Please design the piece that joins two drives in a humanoid's forearm. Both are 64 mm barrels and their axes cross at right angles.

Take the wrist drive's output face as datum, z along its axis. Its gear housing begins at z = 9.15 and is held by twelve M3 screws on a 54 mm circle, put in from the output side. End your wall at z = 9: the 0.15 mm gap lets these screws clamp the bearing. Your part also holds its 41 mm bearing, from z = 7 on, and a 36 x 42 x 3 shaft seal; the turning output flange is 36 mm across.

The forearm drive's axis is at z = 38. Its back face lies 47 mm from the wrist axis and has a 25 mm boss, 8 high, and four M3 screws on a 56 mm circle.

The wrist drive peaks at 30 N m, the forearm drive at 49 N m. Indoor use, two a year.

Two faces at right angles suggest an angle, so I mill it from 6061 angle bar, with both walls 8 mm thick.

The upright is round about the wrist axis and carries the bearing recess, the seal's bore and twelve sunk M3 heads. The foot is 64 mm wide, like the barrels, and ends round the forearm axis. Its 25 mm bore takes the drive's boss, which ends flush with the 8 mm wall.

The foot's inner face is 39 mm from the wrist axis and the gear housing reaches 32, so 7 mm remain for the four 3 mm screw heads. Those screws go in before the wrist drive covers them.

The 30 N m twists the foot. Beside the bore two strips of 19.5 x 8 mm remain: 30,000 / (2 x 0.25 x 19.5 x 8²) = 48 MPa, which 6061 carries easily.

The forearm drive's 49 N m twists the upright, which is 64 x 8 mm at the corner: 49,000 / (0.31 x 64 x 8²) = 39 MPa. It also tries to turn the foot on its four screws. Tightened to 3 kN each, with a friction of 0.15, they hold 4 x 3,000 x 0.15 x 0.028 = 50 N m. That is only just enough, and it takes screws of class 12.9.

CAD program (build123d, mm):

```python
"""Wrist bracket."""

import math
from dataclasses import dataclass
from build123d import *

CLEAR = {2: 2.4, 2.5: 2.9, 3: 3.4, 4: 4.5, 5: 5.5, 6: 6.6}
COUNTERBORE = {2: 4.4, 2.5: 5.2, 3: 6.1, 4: 7.6, 5: 9.2, 6: 11}
FLANGE_T = 7
WALL_FRONT, WALL_BACK = 1, 9  # the link's wall that carries a drive
STACK_SEAT = 5.5  # under the heads of the long screws
STACK_N = 12
STACK_START = 15
REAR_N = 4
SEAL_T = 3
HUB_SHOULDER = 3
FRONT_BEARING = (15, 24, 5)
IDLER = (25, 37, 7)
COVER_FLOOR = 2.5
REAR_SCREW = 3
MAGNET_GAP = 2.6
BOARD_T = 1.6
INSULATOR_T = 0.5
CABLE_NOTCH = 7
INPUT_T = 11


@dataclass(frozen=True)
class Drive:
    """One size of joint: strain wave cup set, crossed roller bearing and frameless motor to their catalogue sizes."""
    tag: str
    od: float  # gear housing
    rear_d: float  # motor housing
    length: float  # output face to the cover's back
    flange_d: float
    link_pcd: float
    link_screw: float
    pilot: float
    seal_d: float
    cross: tuple  # crossed roller bearing: bore, outside, width, rollers' circle
    spline: tuple  # circular spline: outside, width, bolt circle, screw
    cup: tuple  # flexspline: pitch diameter, depth, boss, boss thickness, bore, bolt circle, screws, screw, screw length, washer ring
    wave: tuple  # wave generator: hub, hub height, bore, set screw
    motor: tuple  # outside, stack, end winding, stator bore, rotor bore
    rear_pcd: float
    ratio: int
    rated: float
    peak: float
    speed: float
    brake: tuple = ()  # outside, height, bolt circle, screw
    lead_d: float = 5.5  # the hole for the motor's leads, which lies wholly beside the brake

    rear_tag = property(lambda s: "" if not s.brake else " L" if s.tag == "L" else " A")  # of end cap, cover and brake
    dowel_r = property(lambda s: max(s.link_pcd / 2, s.cup[5] / 2 + 5.5))
    cross_end = property(lambda s: FLANGE_T + s.cross[2])
    cup_z = property(lambda s: s.cross_end + HUB_SHOULDER)
    seat = property(lambda s: s.cup_z + s.cup[1])
    top = property(lambda s: s.seat + s.spline[1])
    room_d = property(lambda s: math.ceil(s.cup[0]) + 2)
    wall = property(lambda s: s.top + 2 + FRONT_BEARING[2])
    stack_z = property(lambda s: s.wall + 1 + s.motor[2])
    end = property(lambda s: s.stack_z + s.motor[1] + s.motor[2] + 3.5)
    cap_z = property(lambda s: s.end + (5 if s.brake else 3))
    cover_d = property(lambda s: s.rear_pcd - 9)
    lead_r = property(lambda s: (s.brake[0] + s.lead_d) / 2 if s.brake else s.cover_d / 2 - 3.6)
    land_d = property(lambda s: math.floor(s.cross[3]) - 1)  # of the faces that clamp the inner ring
    board_z = property(lambda s: s.length - COVER_FLOOR - INSULATOR_T)
    shaft_end = property(lambda s: s.board_z - BOARD_T - MAGNET_GAP)
    set_z = property(lambda s: s.seat - s.wave[1] / 2)
    back = property(lambda s: s.top + INPUT_T)
    end_screw = property(lambda s: s.wave[3] + 1)
    notch_z = property(lambda s: s.cap_z - 1 + CABLE_NOTCH / 2)


SMALL = Drive("S", 64, 64, 85, 36, 29, 4, 12, 42, (25, 41, 8, 32.7), (60, 6.5, 54, 3), (43.2, 21.4, 27.2, 3.6, 11, 19, 8, 4, 20, 0.5), (18.8, 4.6, 8, 3), (50, 8, 4, 35, 26), 56, 100, 17, 49, 180)
PLATE_T = 8
BARREL_GAP = SMALL.od / 2 + 1 + PLATE_T  # least distance from a barrel's axis to the next drive
WRIST_GAP = BARREL_GAP + 6
WRIST_Y = 38
X = Vector(1, 0, 0)
Z = Vector(0, 0, 1)
FLIP = Rot(180, 0, 0)
CUT = Mode.SUBTRACT
DOWN = (Align.CENTER, Align.CENTER, Align.MAX)


def frame(at, z=Z, x=None):
    """A place whose z and x point the ways given."""
    return Plane(origin=at, z_dir=z, x_dir=x).location


def polar(r, degrees):
    return r * math.cos(math.radians(degrees)), r * math.sin(math.radians(degrees))


def bolt_circle(pcd, n, z, start=0, face=1, at=Location()):
    """Places for holes in a face at z that looks up (1) or down (-1)."""
    return [at * frame((*polar(pcd / 2, start + k * 360 / n), z), Z * face, X) for k in range(n)]


def outline(*rounds):
    """The face that a band makes round circles (x, y, r), given counter-clockwise; r = 0 is a corner."""
    ways = [math.degrees(math.atan2(b[1] - a[1], b[0] - a[0]) - math.acos((a[2] - b[2]) / math.dist(a[:2], b[:2]))) for a, b in zip(rounds, rounds[1:] + rounds[:1])]
    on = lambda c, way: Vector(*c[:2]) + Vector(*polar(c[2], way))
    edges = []
    for k, c in enumerate(rounds):
        turn = (ways[k] - ways[k - 1]) % 360
        if c[2] and 0.01 < turn < 359.99:
            edges.append(Edge.make_three_point_arc(on(c, ways[k - 1]), on(c, ways[k - 1] + turn / 2), on(c, ways[k])))
        edges.append(Edge.make_line(on(c, ways[k]), on(rounds[(k + 1) % len(rounds)], ways[k])))
    return Face(Wire(edges))


def slab(face, z0, z1, mode=Mode.ADD, on=Location()):
    """Extrudes a face from z0 to z1 of the place on."""
    extrude(face.moved(on * Pos(0, 0, z0)), z1 - z0, dir=Plane(on).z_dir, mode=mode)


def drilled(places, d, depth):
    """Holes that go in against the z of each place."""
    with Locations(*places):
        Cylinder(d / 2, depth, align=DOWN, mode=CUT)


def sunk(places, d, thick, head=None):
    """Counterbored holes for cap screws."""
    drilled(places, CLEAR[d], thick)
    drilled(places, COUNTERBORE[d], head or d + 0.2)


def stack_holes(size, z, face=-1, at=Location()):
    return bolt_circle(size.spline[2], STACK_N, z, STACK_START, face, at)


def drive_seat(size, at=Location()):
    """Where a drive stands on a link's wall: the bearing's recess, the seal's bore and the long screws."""
    drilled([at * Pos(0, 0, WALL_BACK)], size.cross[1], WALL_BACK - FLANGE_T)
    drilled([at * Pos(0, 0, WALL_BACK)], size.flange_d + 1, WALL_BACK - WALL_FRONT)
    drilled([at * Pos(0, 0, WALL_FRONT) * FLIP], size.seal_d, SEAL_T)
    sunk(stack_holes(size, WALL_FRONT, at=at), size.spline[3], WALL_BACK - WALL_FRONT, STACK_SEAT - WALL_FRONT)


def foot_place(reach, along, aside=0):
    """The outer face of a bracket's foot, where the next drive lies."""
    return frame((reach, aside, along), X, Z if along > 0 else -Z)


def angle(r, z0, z1, thick, reach, along, foot_r, width, aside=0):
    """An upright of radius r from z0 to z1, and a foot that ends round the next axis; both are width wide at the corner."""
    y0, y1, place = aside - width / 2, aside + width / 2, foot_place(reach, along, aside)
    slab(outline((0, 0, r), (reach - thick, y0, 0), (reach, y0, 0), (reach, y1, 0), (reach - thick, y1, 0)), z0, z1)
    near, far = sorted((-abs(along - z0), -abs(along - z1)))
    slab(outline((0, 0, foot_r), (far, width / 2, 0), (near, width / 2, 0), (near, -width / 2, 0), (far, -width / 2, 0)), -thick, 0, on=place)
    return place


WRIST_FOOT = (WRIST_GAP, WRIST_Y)


def back_seat(foot):
    """Where a small drive hangs by its back."""
    drilled([foot], IDLER[0], PLATE_T)
    drilled(bolt_circle(SMALL.rear_pcd, REAR_N, -PLATE_T, 45, -1, foot), CLEAR[REAR_SCREW], PLATE_T)


with BuildPart() as bracket:
    foot = angle(SMALL.od / 2, WALL_FRONT, WALL_BACK, PLATE_T, *WRIST_FOOT, SMALL.od / 2, SMALL.od)
    drive_seat(SMALL)
    back_seat(foot)

result = bracket.part
```
